- A raised mark on a robot's lower arm. It lets a fitter see by eye where the arm stands against the fixed shoulder barrel.
- It sits on a flat cast face with two M4 threads, 16 mm apart, through a 6 mm wall.
- As the arm swings, fixed parts pass above that face. Within 8 mm of the line through the screws at least 9 mm is free, and over the screws' heads 12 mm.
- Button heads of the M4 screws are 2.2 mm high.
- No working load; it may be knocked during service.
- 300 a year.

A mark that is read by eye needs to stand out from the arm, but at its edge only 9 mm is free above the face. I use 8 mm plate, which leaves 1 mm there. With 2.2 mm of screw head on top it reaches 10.2 mm, under the 12 mm that are free over the screws.

The block is 16 x 34 mm with 2 mm corners. That leaves 9 mm from each hole's centre to the end and 8 mm to the side. Two screws keep it from turning, which a mark must not do; their holes are 4.5 mm.

S235 stands a knock and cuts cleanly by laser, so outline and holes need little more work. It is tumbled and painted.

The model, in OpenSCAD:

```openscad
// Index block. Shows the lower arm's place against the barrel.

$fn = 96;

INDEX_OUTLINE = [16, 34];
INDEX_R = 2;  // corner radius
INDEX_T = 8;
INDEX_HOLES = [[0, -8], [0, 8]];
CLEAR = 4.5;  // M4 clearance
eps = 0.5;

module outline() {
    offset(r = INDEX_R)
        offset(delta = -INDEX_R)
            square(INDEX_OUTLINE, center = true);
}

difference() {
    linear_extrude(height = INDEX_T)
        outline();

    for (spot = INDEX_HOLES)
        translate([spot[0], spot[1], -eps])
            cylinder(d = CLEAR, h = INDEX_T + 2 * eps);
}
```
